The ceiling of a cleanroom machine carries two filter units that blow clean air down onto open wafers. It lies on a level tube frame, and the machine's top band stands on it. There is no crane on site.

Sizes in mm are from its middle; y runs lengthwise.

- Room: inside the skin, 1,090 × 3,100 with corners cut by 120.
- Frame: M5 threads at x = ±495, y = 0, ±625 and ±1,250, and at x = ±250, y = ±1,500. Their screws also hold the band.
- Filter units: 575 × 1,175, 28 kg each, at x = 0, y = −315 and 885. They rest on gaskets along a 15 wide rim.
- Exhaust spigots: Ø100, at x = −385, y = −1,070, −470, 155 and 1,070, each with three M5 screws on Ø124.
- Cables: a grommet for a Ø50 hole at x = 361, y = −1,236.
- Ten a year.

Gaskets seal only on a flat face, so the ceiling is one flat plate without folds or joints. It is 5083 aluminium, 10 thick, 1,050 × 3,060, cut on a long laser table. Its holes for screws are drilled, and the threads tapped, from a template.

Weight decides the material. The plate has 19.1 dm³, which makes 51 kg in aluminium; in stainless steel it would be about 150 kg, too much to lift onto the frame by hand.

Each filter opening is 545 × 1,145 and leaves a seat of 15 all round. Half a unit, 140 N, rests about 190 in from the side rail: 140 × 190 / (1,175 × 10² / 6) = 1.4 MPa. The thickness therefore serves handling and threads: the spigots' M5 screws hold in the plate itself, without nuts.

The fourteen frame holes are Ø6.6 for M5, which takes up the welded frame's errors. The outline stays 20 inside the skin all round.

The part in CadQuery (millimetres):

```python
"""Ceiling plate."""

import math
import cadquery as cq

LENGTH = 3100
WIDTH = 1090
DOOR_TOP = 2080
CROWN_FOOT = 2090
CHAMFER, CORNER = 120, 176                      # the corner covers' slant, and their reach along each side
STAND_OFF = 25                                  # from the skin's face to the frame
END_HALF = WIDTH / 2 - CORNER
SIDE_L = LENGTH - 2 * CORNER
CROWN_SIDE_SCREWS = [SIDE_L / 2 + k * 625 for k in range(-2, 3)]
CROWN_END_SCREWS = (END_HALF - 250, END_HALF + 250)
CEILING, CEILING_IN = CROWN_FOOT - DOOR_TOP, 20
FFU, FFU_Y, FFU_SEAT = (575, 1175, 242), (1235, 2435), 15  # fan filter units on a 1200 x 600 grid
EXHAUST_D, EXHAUST_PCD, EXHAUSTS = 100, 124, [(-385, y) for y in (480, 1080, 1705, 2620)]  # the third is the chiller's
TUBE = 50
FRAME_IN = STAND_OFF + TUBE / 2                 # from the skin's face to the middle of a tube
PLATE_Y = 350
HIGH_PORT_D = 50
DUCT_RIGHT = 338                                # inner side of the right upright duct
UPRIGHT_X, WIRE_Y = DUCT_RIGHT + 23, PLATE_Y - 36
FRAME_HOLE = 6.6                                # for an M5 into the welded frame


def about(size, middle=0):
    return middle - size / 2, middle + size / 2


def polar(radius, angle, at=(0, 0)):
    return at[0] + radius * math.cos(math.radians(angle)), at[1] + radius * math.sin(math.radians(angle))


def bolt_circle(d, count=4, start=45, at=(0, 0)):
    return [polar(d / 2, start + 360 * k / count, at) for k in range(count)]


def crown_screws(inset):
    """Round the plan, about its middle."""
    return ([(x, u - SIDE_L / 2) for x in about(WIDTH - 2 * inset) for u in CROWN_SIDE_SCREWS]
            + [(u - END_HALF, y) for y in about(LENGTH - 2 * inset) for u in CROWN_END_SCREWS])


outlets = [(x, y - LENGTH / 2) for x, y in EXHAUSTS]

ffu_openings = (
    cq.Workplane("XY")
    .pushPoints([(0, y - LENGTH / 2) for y in FFU_Y])
    .rect(FFU[0] - 2 * FFU_SEAT, FFU[1] - 2 * FFU_SEAT)
    .extrude(CEILING)
    .edges("|Z").fillet(10)
)

# The machine's eight-sided plan about its middle, set in from the skin.
plate = (
    cq.Workplane("XY")
    .rect(WIDTH - 2 * CEILING_IN, LENGTH - 2 * CEILING_IN)
    .extrude(CEILING)
    .edges("|Z").chamfer(CHAMFER - CEILING_IN * (2 - math.sqrt(2)))
    .cut(ffu_openings)
)

result = (
    plate.faces(">Z").workplane(origin=(0, 0, CEILING))
    .pushPoints(outlets).hole(EXHAUST_D + 2)
    .pushPoints([p for at in outlets for p in bolt_circle(EXHAUST_PCD, 3, 90, at)]).hole(5)
    .pushPoints(crown_screws(FRAME_IN)).hole(FRAME_HOLE)
    .pushPoints([(UPRIGHT_X, WIRE_Y - LENGTH / 2)]).hole(HIGH_PORT_D)
)
```
